In a robot's wrist, two parallel shafts 47 mm apart each carry a mitre gear in oil at one end and a belt pulley in a dry case at the other; each shaft needs a housing that is built up on the bench and then slid into the wrist casting, 1,200 a year. Measured from the gear's apex along the shaft, two 12 × 24 × 6 mm bearings sit at 30 to 36 and 58 to 64 mm and a 15 × 24 × 7 mm seal at 39 to 46 mm. The casting offers a 44 mm bore from 35 to 60 mm, and at 60 mm a flat recess 95 × 78 mm shared by both housings, with four M4 threads round each bore on a 56 mm circle, at 60° to the line through both shafts; the pulley begins at 68 mm. The gear, 42 mm across, pushes sideways with about 120 N at 19 mm, and the belt pulls with about 200 N at up to 90 mm, at up to 5,200 rpm.

Bearings and seal must share one axis, so their 24 mm seats are turned in one chucking from 6061-T6 bar. The body fits the 44 mm bore with 0.04 mm of play. Since the gear is only 42 mm across, the whole unit goes in with its gear already shimmed.

The outer bearing rests against a shoulder where the bore narrows to 21 mm. A circlip in a groove at 28.7 to 30 mm holds the inner one. With the bearings 28 mm apart, the belt's 200 N puts up to 200 × 57 / 28 = 407 N on the outer one.

An O-ring groove at 54 mm lies well inside the casting's bore and keeps oil from creeping round the outside. The 70 mm flange is 7 mm thick and ends at 67 mm, short of the pulley. Two full flanges would collide at 47 mm spacing, so each is cut to 45 mm across flats, which leaves 2 mm between them. Four sunk M4 screws hold it.

The part in CadQuery (millimetres):

```python
"""Fork cartridge."""

import math
import cadquery as cq

CLEAR = {3: 3.4, 4: 4.5, 5: 5.5, 6: 6.6, 8: 9, 10: 11}
BEARINGS = {"6901": (12, 24, 6)}
O_GROOVE = (1.6, 2.8)
SLIP = 0.04
LEAD = 0.5
BORE_LEAD = 0.3


def polar(radius, degrees):
    return radius * math.cos(math.radians(degrees)), radius * math.sin(math.radians(degrees))


BELT_FLOOR = -67
CARTRIDGE_D, CARTRIDGE_FACE, CARTRIDGE_FLANGE, CARTRIDGE_FLAT = 44, 60, 70, 22.5  # the face is so far from the gear's apex
CARTRIDGE_SCREWS = (56, (60, 120, 240, 300))
BEVEL_SEAT = 30
BEVEL_END = 64
CARTRIDGE_NOSE, CARTRIDGE_O_RING = BEVEL_SEAT - 3.5, CARTRIDGE_FACE - 6
CIRCLIP_GROOVE = (25.2, BEVEL_SEAT - 1.3, 1.3)  # DIN 472: floor diameter, start, width

end = -BELT_FLOOR
body_r = (CARTRIDGE_D - SLIP) / 2
flange_r = CARTRIDGE_FLANGE / 2
seat_r = BEARINGS["6901"][1] / 2
bore_r = 21 / 2

# The turned body, as an outline of (radius, z)
piece = (
    cq.Workplane("XZ")
    .polyline([
        (body_r - LEAD, CARTRIDGE_NOSE),
        (body_r, CARTRIDGE_NOSE + LEAD),
        (body_r, CARTRIDGE_FACE),
        (flange_r - LEAD, CARTRIDGE_FACE),
        (flange_r, CARTRIDGE_FACE + LEAD),
        (flange_r, end - LEAD),
        (flange_r - LEAD, end),
        (bore_r + BORE_LEAD, end),
        (bore_r, end - BORE_LEAD),
        (bore_r, BEVEL_END + BORE_LEAD),
        (bore_r + BORE_LEAD, BEVEL_END),
        (seat_r, BEVEL_END),
        (seat_r, CARTRIDGE_NOSE + BORE_LEAD),
        (seat_r + BORE_LEAD, CARTRIDGE_NOSE),
    ])
    .close()
    .revolve(360, (0, 0, 0), (0, 1, 0))
)

# O-ring groove
o_ring_groove = (
    cq.Workplane("XY", origin=(0, 0, CARTRIDGE_O_RING - O_GROOVE[1] / 2))
    .circle(CARTRIDGE_D / 2)
    .circle(CARTRIDGE_D / 2 - O_GROOVE[0])
    .extrude(O_GROOVE[1])
)
piece = piece.cut(o_ring_groove)

# Circlip groove
floor, start, width = CIRCLIP_GROOVE
piece = piece.cut(cq.Workplane("XY", origin=(0, 0, start)).circle(floor / 2).extrude(width))

# Screws
pitch_d, angles = CARTRIDGE_SCREWS
piece = (
    piece.faces(">Z")
    .workplane(origin=(0, 0, end))
    .pushPoints([polar(pitch_d / 2, a) for a in angles])
    .cboreHole(CLEAR[4], 8, 4, depth=7)
)

# Flats
flats = (
    cq.Workplane("XY", origin=(0, 0, end))
    .pushPoints([(CARTRIDGE_FLAT + 8, 0), (-CARTRIDGE_FLAT - 8, 0)])
    .rect(16, 72)
    .extrude(-7.5)
)
piece = piece.cut(flats)

result = piece
```
